The cover closes the gear case behind a robot's elbow and carries one end of two gear shafts. 400 a year.

Origin: the forearm's axis in the joint plane; y right, z up, heights to the rear.
- Case rim: 22 wide, drawn round arcs of R160 at (5, 30) and (5, -28), and R85 at (-250, 50) and (-250, -60). Along its middle: 14 M8 threads and two 8 mm dowels.
- Shaft bearings: tapered roller bearings 25 x 47 x 15 at (-149.4, -37.3) and (-234.9, 38.2), starting 36 high, each with a 0.5 shim behind its cup. Up to 15 kN sideways.
- Gears reach 35 high.
- A turning tube, 70 across, ends 104 high. Its seal, 70 x 90 x 10, sits from 89 to 99.
- A cable entry, 104 square, stands 107 high on four M5 at ±42.
- Oil inside, spray outside, IP67. Oil is changed through this cover.

Weight behind the elbow is carried by the shoulder, so the cover is aluminium A356. A sand casting suits 400 a year and gives the domed shape directly.

The roof's inside lies 36 mm above the joint and is 11 thick. The pinion that reaches 35 ends under its bearing's bore; the wheel that turns under the roof reaches 34, which leaves 2 mm. The roof stays as cast, and sand castings vary by 1 to 2 mm, so the joint face must be milled to height from it, or the wheel could rub. Bosses over the two shafts leave 7 mm behind each bearing's room. Their seats are bored from the dowels to 46.92 H7. At 15 kN a cup, 11.5 wide, presses with about 28 MPa. Aluminium outgrows the steel cup by 0.027 mm at 80 °C. In a seat of 46.97 the fit would be 0.03 mm at its tightest, and a seat 0.025 over and a cup 0.014 under size would leave none, so nearly every cup would come loose when hot. From 46.92 the fit is 0.041 to 0.08 mm, which keeps at least 0.014 mm at 80 °C; seating when hot must still be tested.

Over the forearm's axis the roof rises to a round boss, faced at 107. It holds the seal's 90 mm seat and the entry's threads.

Fourteen M8 screws sit in counterbores 16 mm above the joint, so they clamp short, solid columns. Two M20 plugs on faced bosses serve the oil. The lower one stands at (42, -148), midway between two screws. Its bore ends 8 mm above the lowest point of the case, which keeps about 0.04 litre of old oil when the forearm is level. Out beside the shafts, at (-262, -82), it would end 74 mm above that point and keep over a litre; with the rear turned down, the dome holds as much. The plug's face is cut into the dome's flank, where 8 mm of wall remain. The joint takes liquid sealant.

CAD program (build123d, mm):

```python
"""Gear cover. x runs to the rear and is 193 in the joint plane, so the brief's heights are x - 193; spots are (y, z)."""

import math
from functools import cache
from typing import NamedTuple
from build123d import *

PITCH = {3: 0.5, 4: 0.7, 5: 0.8, 6: 1, 8: 1.25, 10: 1.5, 12: 1.75, 16: 2, 20: 1.5, 24: 3, 36: 3}  # M20 and M36 are fine
CORE_DRILL = {3: 2.5, 4: 3.3, 5: 4.2, 6: 5, 8: 6.8, 10: 8.5, 12: 10.2, 16: 14, 20: 18.5, 24: 21, 36: 33}
CLEARANCE = {3: 3.4, 4: 4.5, 5: 5.5, 6: 6.6, 8: 9, 10: 11, 12: 13.5, 16: 17.5}
COUNTERBORE = {5: 10, 6: 11, 8: 15, 10: 18, 12: 20, 16: 26}
DRILL_POINT = 118
STOCK = 3  # left on a casting wherever it is machined
LEAD = 1  # chamfer at the mouth of a seat


def sign(way):
    return 1 if way[0] == "+" else -1


def opposite(way):
    return "+-"[way[0] == "+"] + way[1]


def point(way, level, spot=(0, 0)):
    k = "XYZ".index(way[-1])
    return Vector(*spot[:k], level, *spot[k:])


def facing(way, level, spot=(0, 0), turn=0):
    """The place on a face whose z looks out of that face."""
    return Location(Plane(point(way, level, spot), (0, 1, 0) if way[1] == "X" else (1, 0, 0), point(way, sign(way)))) * Rot(0, 0, turn)


def polar(radius, angle, centre=(0, 0)):
    return (centre[0] + radius * math.cos(math.radians(angle)), centre[1] + radius * math.sin(math.radians(angle)))


def grid_of(us, vs):
    return [(u, v) for u in us for v in vs]


class Holes(NamedTuple):
    """Like holes that start on one face. A tapped hole has its thread's d and depth."""

    name: str
    way: str
    level: float
    spots: list
    d: float
    depth: float
    kind: str = "drill"  # or "tap", "ream"
    through: bool = False

    @property
    def drill(self):
        return {"drill": self.d, "tap": CORE_DRILL.get(self.d), "ream": self.d - 0.2}[self.kind]

    @property
    def drilled(self):
        """How deep the drill's full diameter goes in a blind hole."""
        return self.depth + {"drill": 0, "tap": math.ceil(2.5 * PITCH.get(self.d, 0)), "ream": 0.6}[self.kind]


class Pocket(NamedTuple):
    """A milled round face or seat: the metal within d, from level up to height, goes."""

    name: str
    way: str
    level: float
    spots: list
    d: float
    height: float = STOCK
    hollow: float = 0  # the diameter within which there is nothing to cut
    fit: bool = False  # H7, with a lead-in
    cored: bool = False  # cast to within STOCK of its size
    boss: float = 0  # the diameter of a journal that stays standing in it


class Land(NamedTuple):
    """A milled flat between two opposite corners."""

    name: str
    way: str
    level: float
    low: tuple
    high: tuple
    height: float = STOCK
    corner: float = 10  # the cutter's radius


class Bolts(NamedTuple):
    """Screws whose heads bear at level and that clamp grip of metal."""

    name: str
    way: str
    level: float
    spots: list
    m: int
    length: int
    grip: float
    button: bool = False

    @property
    def clear(self):
        return Holes(self.name, self.way, self.level, self.spots, CLEARANCE[self.m], self.grip, through=True)

    @property
    def clear_from_joint(self):
        return self.clear._replace(way=opposite(self.way), level=self.joint)

    @property
    def joint(self):
        return self.level - sign(self.way) * self.grip

    @property
    def tapped(self):
        return Holes(self.name, self.way, self.joint, self.spots, self.m, math.ceil(self.length - self.grip + 1.5 * PITCH[self.m]), "tap")

    def tapped_through(self, thickness):
        return self.tapped._replace(depth=thickness, through=True)

    def sunk(self, height):
        return Pocket(self.name + " counterbores", self.way, self.level, self.spots, COUNTERBORE[self.m], height)


class Dowels(NamedTuple):
    """ISO 2338 pins, half in each piece of a joint; the piece that is put on comes from way."""

    name: str
    way: str
    level: float
    spots: list
    d: int = 8
    length: int = 16

    @property
    def below(self):
        return Holes(self.name, self.way, self.level, self.spots, self.d, self.length / 2 + 1, "ream")

    @property
    def above(self):
        return self.below._replace(way=opposite(self.way))


class Gear(NamedTuple):
    """Spur teeth of 20 degrees, from z0 to z1 of their piece; backlash comes off each tooth's thickness."""

    module: float
    teeth: int
    z0: float
    z1: float
    shift: float = 0
    backlash: float = 0.08

    @property
    def pitch(self):
        return self.module * self.teeth / 2

    @property
    def tip(self):
        return self.pitch + self.module * (1 + self.shift)

    @property
    def root(self):
        return self.pitch - self.module * (1.25 - self.shift)


class Entry(NamedTuple):
    """A split frame with slit grommets that seals and grips cables which have their plugs on; sizes and spots count from its middle."""

    way: str
    level: float
    spot: tuple
    size: tuple
    window: tuple
    screws: list
    lay: dict

    @property
    def bolts(self):
        return Bolts("Cable entry screws", self.way, self.level + sign(self.way) * ENTRY_HEIGHT, [(self.spot[0] + u, self.spot[1] + v) for u, v in self.screws], 5, 30, ENTRY_HEIGHT)


class Train(NamedTuple):
    """The three spur stages that turn the forearm: the output wheel, and the spots of the shafts and the motor about it."""

    wheel: Gear
    second: tuple
    first: tuple
    motor: tuple

    @property
    def shafts(self):
        return [self.first, self.second]


def heading(a, b):
    return math.degrees(math.atan2(b[1] - a[1], b[0] - a[0]))


def rim_spots(discs, inset, count, start=0.0):
    """Evenly spaced spots round a hull, inset from its edge."""
    edge = hull(discs, inset).outer_wire()
    return [(round(p.X, 1), round(p.Y, 1)) for p in edge.positions([(k + start) / count for k in range(count)])]


def hull(discs, inset=0):
    """The outline that is drawn tight round discs (u, v, radius), which are listed anticlockwise."""
    discs = [(u, v, r - inset) for u, v, r in discs]
    pairs = list(zip(discs, discs[1:] + discs[:1]))
    normals = [math.degrees(math.atan2(b[1] - a[1], b[0] - a[0]) - math.acos((a[2] - b[2]) / math.dist(a[:2], b[:2]))) for a, b in pairs]
    edges = []
    for k, (a, b) in enumerate(pairs):
        sweep = (normals[k] - normals[k - 1]) % 360
        edges.append(Edge.make_three_point_arc(*(polar(a[2], normals[k] - sweep * f, a) for f in (1, 0.5, 0))))
        edges.append(Edge.make_line(polar(a[2], normals[k], a), polar(b[2], normals[k], b)))
    return Face(Wire(edges))


def meeting(a, ra, b, rb):
    """The spot that lies ra from a and rb from b, to the right of the line from a to b."""
    span = math.dist(a, b)
    return polar(ra, heading(a, b) - math.degrees(math.acos((ra**2 + span**2 - rb**2) / (2 * ra * span))), a)


PLUG_BOSS = 17
GEAR_WALL, GEAR_JOINT, GEAR_SPAN = 27, 36, 72  # motor face to floor; floor to cover joint; floor to the cover's bearings
FINE_PLAY, LAST_PLAY = 0.04, 0.05  # off each tooth
MOTOR_PINION = Gear(1.5, 17, GEAR_WALL + 3, GEAR_WALL + 19, 0, FINE_PLAY)
FIRST_WHEEL, FIRST_PINION = Gear(1.5, 97, 4, 18, 0, FINE_PLAY), Gear(2, 17, 45, 71, 0, FINE_PLAY)
SECOND_WHEEL, SECOND_PINION = Gear(2, 97, 46, 70, 0, FINE_PLAY), Gear(4, 15, 2, 46, 0.3, LAST_PLAY)
ROLL_WHEEL, TILT_WHEEL = (Gear(4, count, 3, 43, -0.3, LAST_PLAY) for count in (62, 52))
FIRST_SPAN, SECOND_SPAN = MOTOR_PINION.pitch + FIRST_WHEEL.pitch, FIRST_PINION.pitch + SECOND_WHEEL.pitch
GEAR_BEARING = (25, 47, 15)  # 32005 X
CUP_SEAT = GEAR_BEARING[1] - 0.08  # H7; the cups stay tight in light alloy at 80 C
CUP_SHOULDER = 41
CONE_ROOM = 17.5
SLEEVE_SEAL = (70, 90, 10)
SHIM = 0.5  # each pair of tapered bearings is set by a shim, picked in steps of 0.05 about this size
ENTRY_HEIGHT = 17


def plug_holes(way, level, spots, depth):
    return Holes("Plugs M20 x 1.5", way, level, spots, 20, depth, "tap", through=True)


def plug_seats(way, level, spots):
    """The spot faces that the plugs' rings seal on, cut from high enough to clear the dome's flank."""
    return Pocket("Plug seats", way, level, spots, 2 * PLUG_BOSS + 2, 32)


def oil_ports(way, level, spots, wall):
    return plug_seats(way, level, spots), plug_holes(way, level, spots, wall)


def cup_seats(way, floor, spots, above=0):
    """The seats of the pinion shafts' bearings in a wall whose metal stands by above over the floor."""
    return [Pocket("Room for the cones", way, floor - sign(way) * CONE_ROOM, spots, CUP_SHOULDER, CONE_ROOM + above),
            Pocket("Cup seats", way, floor - sign(way) * GEAR_BEARING[2], spots, CUP_SEAT, GEAR_BEARING[2] + above, fit=True)]


MOTOR_4_SEAT = 130
ROLL_FLOOR = MOTOR_4_SEAT + GEAR_WALL
ROLL_JOINT = ROLL_FLOOR + GEAR_JOINT
GEAR_CASE = [(5, 30, 160), (-250, 50, 85), (-250, -60, 85), (5, -28, 160)]
GEAR_RIM = 22
MOTOR_4_SPOT = (-250, -46)
ROLL_SECOND = polar(ROLL_WHEEL.pitch + SECOND_PINION.pitch, 194)
ROLL = Train(ROLL_WHEEL, ROLL_SECOND, meeting(ROLL_SECOND, SECOND_SPAN, MOTOR_4_SPOT, FIRST_SPAN), MOTOR_4_SPOT)
GEAR_COVER_BOLTS = Bolts("Cover screws", "+X", ROLL_JOINT + 16, rim_spots(GEAR_CASE, GEAR_RIM / 2, 14), 8, 30, 16)
GEAR_COVER_DOWELS = Dowels("Cover dowels", "+X", ROLL_JOINT, rim_spots(GEAR_CASE, GEAR_RIM / 2, 14, 0.5)[3::7])
COVER_FLOOR, COVER_TOP, COVER_BACK = ROLL_FLOOR + GEAR_SPAN, 240, 292
COVER_PLUGS, COVER_PLUG_FACE = [(42, -148), (-160, 98)], COVER_FLOOR + 15  # the first drains the case
TUBE_ENTRY = Entry("+X", COVER_BACK + 8, (0, 0), (104, 104), (58, 58), grid_of([-42, 42], [-42, 42]), {"power 5": (10, 10), "signal 5": (10, -10), "power 6": (-10, -10), "signal 6": (-10, 10)})
GEAR_COVER_CUTS = [
    Land("Joint face", "-X", ROLL_JOINT, (-345, -198), (175, 200)),
    *cup_seats("-X", COVER_FLOOR + SHIM, ROLL.shafts, SHIM),
    GEAR_COVER_DOWELS.above,
    Pocket("Entry face", "+X", TUBE_ENTRY.level, [(0, 0)], 156, hollow=74), TUBE_ENTRY.bolts.tapped,
    Pocket("Seal seat", "+X", COVER_BACK - SLEEVE_SEAL[2], [(0, 0)], SLEEVE_SEAL[1], TUBE_ENTRY.level - COVER_BACK + SLEEVE_SEAL[2], 74, fit=True, cored=True),
    GEAR_COVER_BOLTS.sunk(34), GEAR_COVER_BOLTS.clear,
    *oil_ports("+X", COVER_PLUG_FACE, COVER_PLUGS, COVER_PLUG_FACE - COVER_FLOOR),
]


def strokes(points):
    """The lines and arcs (start, end, centre) round points (u, v), each with a corner radius or a negative chamfer if it has one."""
    ends = []
    for k, (u, v, *r) in enumerate(points):
        here, r = Vector(u, v), r[0] if r else 0
        back, on = ((Vector(p[:2]) - here).normalized() for p in (points[k - 1], points[(k + 1) % len(points)]))
        half = math.radians(back.get_angle(on)) / 2
        cut = r / math.tan(half) if r > 0 else -r
        ends.append((here + back * cut, here + on * cut, here + (back + on).normalized() * (r / math.sin(half)) if r > 0 else None))
    runs = [run for a, b in zip(ends, ends[1:] + ends[:1]) for run in (a, (a[1], b[0], None))]
    return [run for run in runs if (run[1] - run[0]).length > 1e-6]


def outline(points):
    return Face(Wire([Edge.make_line(a, b) if c is None else Edge.make_three_point_arc(a, c + (a + b - c * 2).normalized() * (a - c).length, b) for a, b, c in strokes(points)]))


def oblong(low, high, r=0):
    return outline([(low[0], low[1], r), (high[0], low[1], r), (high[0], high[1], r), (low[0], high[1], r)])


def plane(axis, level):
    return {"X": Plane.YZ.offset(level), "Y": Plane.XZ.offset(-level), "Z": Plane.XY.offset(level)}[axis]


def prism(sketch, axis, start, end, mode=Mode.ADD, edge=0):
    """Extrudes a sketch along an axis; edge rounds the rim of its far end."""
    solid = extrude(plane(axis, start) * sketch, abs(end - start), dir=point(axis, end - start).normalized(), mode=Mode.PRIVATE).solid()
    if edge:
        solid = solid.fillet(edge, rim(solid, axis, end))
    return solid if mode == Mode.PRIVATE else add(solid, mode=mode)


def rim(solid, axis, level):
    return solid.edges().filter_by(lambda e: all(abs(tuple(e @ t)["XYZ".index(axis)] - level) < 1e-3 for t in (0, 0.4, 1)))


def spin(profile, axis="Z", spot=(0, 0), mode=Mode.ADD):
    """Revolves a profile of (radius, level) about an axis through spot."""
    solid = revolve(Plane.XZ * outline(profile), Axis.Z, mode=Mode.PRIVATE).solid().moved(facing("+" + axis, 0, spot))
    return solid if mode == Mode.PRIVATE else add(solid, mode=mode)


def boss(axis, spots, radius, start, end, mode=Mode.ADD, edge=0, draft=0):
    """Round bosses or holes from start to end, where they have that radius."""
    root = radius + abs(end - start) * math.tan(math.radians(draft))
    add([spin([(0, start), (root, start), (radius, end, edge), (0, end)], axis, spot, Mode.PRIVATE) for spot in spots], mode=mode)


def crown(discs, axis, steps, edge=0, mode=Mode.ADD):
    """A hull that is drawn in step by step: (level, inset). All but its first rim are rounded by edge."""
    solid = loft([plane(axis, level) * hull(discs, inset) for level, inset in steps], ruled=True, mode=Mode.PRIVATE).solid()
    if edge:
        solid = solid.fillet(edge, [e for level, _ in steps[1:] for e in rim(solid, axis, level)])
    return solid if mode == Mode.PRIVATE else add(solid, mode=mode)


def cutter(cut):
    """What one feature takes away, with its level at z = 0."""
    r = cut.d / 2
    if isinstance(cut, Pocket):
        top, lead = cut.height, LEAD if cut.fit else 0
        if cut.boss:
            return spin([(cut.boss / 2, 0), (r, 0), (r, top + 0.1), (cut.boss / 2 - lead - 0.1 * lead, top + 0.1), (cut.boss / 2, top - LEAD)], mode=Mode.PRIVATE)
        return spin([(0, 0), (r, 0), (r, top - LEAD), (r + lead + 0.1 * lead, top + 0.1), (0, top + 0.1)], mode=Mode.PRIVATE)
    if cut.through:
        return spin([(0, -cut.depth - 0.5), (r, -cut.depth - 0.5), (r, 0.5), (0, 0.5)], mode=Mode.PRIVATE)
    tip = cut.drilled + cut.drill / 2 / math.tan(math.radians(DRILL_POINT / 2))
    foot = [(cut.drill / 2, -cut.drilled), (cut.drill / 2, -cut.depth), (r, -cut.depth)] if cut.kind == "tap" else [(r, -cut.drilled)]
    return spin([(0, -tip), *foot, (r, 0.5), (0, 0.5)], mode=Mode.PRIVATE)


def machine(cuts):
    """Takes faces and seats, and then holes, out of the part that is being built."""
    lands = [prism(oblong(c.low, c.high, c.corner), c.way[1], c.level, c.level + sign(c.way) * (c.height + 0.1), Mode.PRIVATE) for c in cuts if isinstance(c, Land)]
    faces, seats, holes = ([tool.moved(facing(c.way, c.level, spot)) for c in group for tool in [cutter(c)] for spot in c.spots] for group in (
        [c for c in cuts if isinstance(c, Pocket) and not c.fit], [c for c in cuts if isinstance(c, Pocket) and c.fit], [c for c in cuts if isinstance(c, Holes)]))
    for tools in (lands + faces, seats, holes):
        if tools:
            add(tools, mode=Mode.SUBTRACT)


def core_out(cuts):
    """Leaves the large seats of a casting hollow, with STOCK on wall and floor."""
    cores = []
    for cut in (c for c in cuts if isinstance(c, Pocket) and c.cored):
        floor, r, top = -3 if cut.hollow == cut.d else STOCK, cut.d / 2 - STOCK, cut.height + STOCK + 0.5
        cores += [spin([(0, floor), (r, floor), (r, top), (0, top)], mode=Mode.PRIVATE).moved(facing(cut.way, cut.level, spot)) for spot in cut.spots]
    add(cores, mode=Mode.SUBTRACT)


@cache
def gear_cover_casting():
    dome = [GEAR_CASE[0], GEAR_CASE[3]]
    with BuildPart() as cover:
        crown(GEAR_CASE, "X", [(ROLL_JOINT - STOCK, 0), (ROLL_JOINT + 26, 1), (COVER_TOP, 20)], 10)
        crown(dome, "X", [(ROLL_JOINT + 30, 14), (COVER_BACK - 9, 60)], 14)
        boss("X", [(0, 0)], 72, COVER_BACK - 12, TUBE_ENTRY.level + STOCK, draft=10)
        boss("X", COVER_PLUGS, PLUG_BOSS, COVER_TOP - 5, COVER_PLUG_FACE + STOCK, edge=2)  # rooted below the roof's rounded edge
        boss("X", ROLL.shafts, 43, COVER_TOP - 2, COVER_FLOOR + CONE_ROOM + 7.5, edge=4, draft=15)
        crown(GEAR_CASE, "X", [(ROLL_JOINT - 5, GEAR_RIM - 0.5), (COVER_FLOOR, GEAR_RIM)], 2, Mode.SUBTRACT)
        crown(dome, "X", [(COVER_FLOOR - 1, 56), (COVER_BACK - 20, 70)], 10, Mode.SUBTRACT)
        core_out(GEAR_COVER_CUTS)
        boss("X", [(0, 0)], 38, 250, 310, Mode.SUBTRACT)
    return cover.part


casting = gear_cover_casting()
cuts = GEAR_COVER_CUTS

with BuildPart() as piece:
    add(casting)
    machine(cuts)

result = piece.part
```
